Ice drops from a bin's spout, through a shelf, into a waiting paper cup. We need the piece that guides it down. All heights are from the shelf's top.

The spout's mouth is 36 mm square inside and ends 242 mm above the shelf. The shelf has a 62 mm round hole on the same vertical axis. A fixing flange will be bored to suit your outside diameter. Below, the cup's rim stands 87 mm under the shelf's top, and its mouth is about 84 mm wide. The cup arrives from the side, so leave it some air.

Loads are only falling ice, about 150 g a portion. The ice is eaten, so the surface must be food-safe and easy to wipe. It must not give the ice a ledge to lodge on. Build rate: 200 kiosks a year, one in each.

A plain round tube has no ledge and nothing to fold or weld along its length. I saw it from 60 x 1 mm stainless 304 tube, which is food-safe and strong enough for falling ice.

The 60 mm outside passes the shelf's 62 mm hole. The bore is 58 mm. The spout's 36 mm square measures 51 mm across its corners, so all the ice falls inside the tube. At the lower end, the bore is 13 mm smaller than the cup's mouth on every side, which allows for a cup that stands a little off centre.

The length is 295 mm. The top ends 2 mm below the spout, so the ice maker can be lifted off without touching the tube. The bottom ends 55 mm under the shelf's top, and the cup swings in 32 mm below it.

The model, in CadQuery:

```python
"""Ice chute. It stands on z = 0, its lower end, which hangs 55 mm under the shelf's top.
ICE_CHUTE_Z gives its two ends above the ground that the kiosk stands on; the shelf's top is at 1090."""

import cadquery as cq

CHUTE_WALL = 1
ICE_D = 60
ICE_CHUTE_Z = (1035, 1330)

d = ICE_D
wall = CHUTE_WALL
length = ICE_CHUTE_Z[1] - ICE_CHUTE_Z[0]

result = cq.Workplane("XY").circle(d / 2).circle(d / 2 - wall).extrude(length)
```
